Design the upper shell of a desktop robot's head. It carries two lamps as eyes and closes over a jaw that is already fixed to the neck.

Datum: the middle of the jaw's underside, with y back and z up. The jaw is 36.2 mm wide. Its front lip shows as a mouth, with its upper edge at z 7.0 at the ends and 5.7 in the middle. At the back it ends at y 15.7, where two bosses have 1.6 mm pilot holes at x ±12, z 4.6, facing rearward.

The eyes are 10 mm LEDs, 13.5 mm long, with an 11 mm flange 2 mm thick at the base. They sit at x ±11.25, z 15.8, bases at y −8.8, facing forward; fingers on the jaw stand 0.3 mm behind them. The head may rise to z 33.1, where the robot reaches its full 200 mm. Expect 20 N from a hand, and falls from a desk. Quantity: 200 a year.

The shell has to survive falls and hold the lamps without glue. I make it in sintered PA12 with a 1.8 mm wall. It is 40.6 mm wide and about 33 mm high, with a crowned top and 2.2 mm rounded side edges, which also spread a knock.

Each LED goes in from inside through a 10.3 mm bore until its flange meets the end of a 12.8 mm socket. The jaw's fingers then shut it in, so closing the head fixes the eyes.

The front is cut away along a curve 0.4 mm above the jaw's lip, which leaves an even line as the mouth. The shell drops over the jaw from above, and two screws through 2.3 mm holes in the flat back enter the jaw's bosses. Building it face down keeps the eye bores round, and the open underside lets the powder out.

CAD program (CadQuery, mm):

```python
"""Head shell."""

import cadquery as cq

SLIDE = 0.3
CLEAR_D = 2.3
HEAD_HALF, HEAD_WALL, HEAD_EDGE, HEAD_RIM, HEAD_CROWN = 20.3, 1.8, 2.2, 1.4, (1.4, 1.1)
FACE = ((-17.3, 0), (-19.4, 13), (-16, 30.6))  # chin, eyes, brow
SKULL = ((2, 33.1), (17.5, 31.6))  # top, back
BROW_R, SKULL_R = 8, 4
MOUTH_Z = 7.4
SMILE = 1.3
EYE_X, EYE_Z, EYE_TIP = 11.25, 15.8, -22.3
LED_D, LED_H, LED_FLANGE = 10, 13.5, (11, 2)  # 10 mm LED
HEAD_SCREW = (12, 4.6)


def head_form(inset, half, below=0):
    """The head's crowned body, made smaller by inset and cut off at +-half."""
    sections = []
    for x in (-HEAD_HALF, 0, HEAD_HALF):
        back, down = (inset + crown * bool(x) for crown in HEAD_CROWN)
        chin, eyes, brow = [(y + back, z) for y, z in FACE]
        chin, brow = (chin[0], -below), (brow[0], brow[1] - down)
        top, nape = (SKULL[0][0], SKULL[0][1] - down), (SKULL[1][0] - inset, SKULL[1][1] - down)
        side = (
            cq.Workplane("YZ", origin=(x, 0, 0))
            .moveTo(*chin)
            .threePointArc(eyes, brow)
            .threePointArc(top, nape)
            .lineTo(nape[0], -below)
            .close()
            .val()
        )
        for corner, r in ((brow, BROW_R), (nape, SKULL_R)):
            nearest = cq.selectors.NearestToPointSelector((x, *corner))
            side = side.fillet2D(r - inset, cq.Workplane(obj=side).vertices(nearest).vals())
        sections.append(side)
    body = cq.Workplane(obj=cq.Solid.makeLoft(sections))
    if half < HEAD_HALF:
        body = body.intersect(cq.Workplane("XY").box(2 * half, 100, 100))
    return body


def mouth(half, z):
    """All that lies under the smile, at the front of the head and below the eyes' sockets."""
    return (
        cq.Workplane("XZ", origin=(0, -10, 0))
        .moveTo(-half, z)
        .lineTo(-half, -1)
        .lineTo(half, -1)
        .lineTo(half, z)
        .threePointArc((0, z - SMILE), (-half, z))
        .close()
        .extrude(15)
    )


inner = HEAD_HALF - HEAD_WALL
part = head_form(0, HEAD_HALF).faces("<X or >X").edges("not <Z").fillet(HEAD_EDGE)

# the cheeks' lower edges are rounded
cheeks = (
    cq.Workplane("XZ")
    .pushPoints([(s * (HEAD_HALF + 1 - HEAD_RIM / 2), HEAD_RIM / 2 - 1) for s in (1, -1)])
    .rect(HEAD_RIM + 2, HEAD_RIM + 2)
    .extrude(HEAD_HALF + 2, both=True)
)
rounds = (
    cq.Workplane("XZ")
    .pushPoints([(s * (HEAD_HALF - HEAD_RIM + 0.05), HEAD_RIM - 0.05) for s in (1, -1)])
    .circle(HEAD_RIM)
    .extrude(HEAD_HALF + 2, both=True)
)
part = part.cut(cheeks.cut(rounds))
part = part.cut(head_form(HEAD_WALL, inner, 1)).cut(mouth(inner, MOUTH_Z))

# the eyes' sockets, from the LEDs' flanges to the front
eyes = cq.Workplane("XZ", origin=(0, EYE_TIP + LED_H - LED_FLANGE[1], EYE_Z)).pushPoints(
    [(EYE_X, 0), (-EYE_X, 0)]
)
depth = LED_H - LED_FLANGE[1]
sockets = eyes.circle((LED_D + 2.8) / 2).extrude(depth)
part = part.union(sockets.intersect(head_form(HEAD_WALL / 2, HEAD_HALF)))

# their bores have a chamfered mouth
bore_r, lead = (LED_D + SLIDE) / 2, 0.1
cone = cq.Solid.makeCone(bore_r + lead, bore_r, lead)
part = part.cut(eyes.circle(bore_r).extrude(depth))
part = part.cut(eyes.eachpoint(lambda loc: cone.moved(loc), True, combine=True))

screws = (
    cq.Workplane("XZ", origin=(0, SKULL[1][0] + 1, 0))
    .pushPoints([(s * HEAD_SCREW[0], HEAD_SCREW[1]) for s in (1, -1)])
    .circle(CLEAR_D / 2)
    .extrude(HEAD_WALL + 0.5 + 1)
)
result = part.cut(screws)
```
